The moving half of a small linear motor is a row of magnets under a sliding table. This part holds them and closes their magnetic circuit.

Datum: centre of the face against the table, z = 0, z toward the magnets' free faces; x along travel.

- Eight magnets 10 × 25 × 4 mm, long side across, every 12 mm from x = -42 to 42, poles alternating, bonded, free faces at z = 8.
- Table: M2 threads at (±30, ±15), 5 mm deep; M2 × 8 cap screws.
- Room: 102 mm long and 26.4 mm wide; 36.4 mm wide where x is 22 to 38 on either side.
- Thrust up to 15.5 N along x.
- Room air, no rust or flakes. 400 a year.

The magnets' flux has to return through this part, so it is steel: S235 bright flat bar, milled in two set-ups and nickel-plated against rust.

Half of each 10 mm magnet's flux turns along the web behind it. Even at 1 T across the magnet, a 4 mm web carries 1 × 5 / 4 = 1.25 T, short of saturation. With 4 mm magnets that makes the 8 mm height.

The seats are 10.2 mm long, which leaves 0.1 mm for glue on each side. Ribs only 0.5 mm high part them: enough to set the pitch, too low to short the flux between neighbours. The seats run out sideways, so a cutter passes straight through.

The screws sit in ears beside the magnets, so no magnet needs a hole. The ears are 4 mm thick, and an M2 × 8 reaches 4 mm into the table. At 35.4 mm across they keep 0.5 mm clear on each side.

CAD program (CadQuery, mm):

```python
"""Yoke. Back iron with a seat for each magnet; its back lies on z = 0."""

import cadquery as cq

OPEN = 62  # whole width of the cuts across the yoke, so that they run out at both sides
M2_CLEAR = 2.4
UP = (True, True, False)


def four(x, y):
    return [(x, y), (-x, y), (-x, -y), (x, -y)]


YOKE_L = 100
YOKE_W = 25.4
YOKE_H = 8
YOKE_CHAMFER = 0.5
YOKE_SCREWS, EARS, EAR_R = four(30, 15), (8, 35.4), 3.5  # in ears beside the magnets
POLE, POLES, MAGNET, GLUE, COMB = 12, 8, (10, 25, 4), 0.1, 0.5
MAGNET_XS = [POLE * (i - (POLES - 1) / 2) for i in range(POLES)]
YOKE_WEB = YOKE_H - MAGNET[2]


def yoke_blank():
    ears = (
        cq.Workplane("XY")
        .rarray(2 * YOKE_SCREWS[0][0], 1, 2, 1)
        .rect(*EARS)
        .extrude(YOKE_H)
        .edges("|Z")
        .fillet(1)
    )
    x, y = YOKE_L / 2 - 1, YOKE_W / 2 + 1
    return (
        cq.Workplane("XY")
        .rect(YOKE_L, YOKE_W)
        .extrude(YOKE_H)
        .union(ears)
        .edges("|Z")
        .edges(cq.selectors.BoxSelector((-x, -y, -1), (x, y, YOKE_H + 1)))
        .fillet(EAR_R)
    )


seat = MAGNET[0] + 2 * GLUE
step = cq.Workplane("XY", origin=(0, 0, YOKE_WEB + COMB)).box(
    2 * MAGNET_XS[-1] + seat, OPEN, YOKE_H, centered=UP
)
seats = (
    cq.Workplane("XY", origin=(0, 0, YOKE_WEB))
    .pushPoints([(x, 0) for x in MAGNET_XS])
    .rect(seat, OPEN)
    .extrude(YOKE_H)
)

result = (
    yoke_blank()
    .faces("<X or >X")
    .edges("<Z")
    .chamfer(YOKE_CHAMFER)
    .cut(step)
    .cut(seats)
    .faces("<Z")
    .workplane(origin=(0, 0, 0))
    .pushPoints(YOKE_SCREWS)
    .hole(M2_CLEAR)
)
```
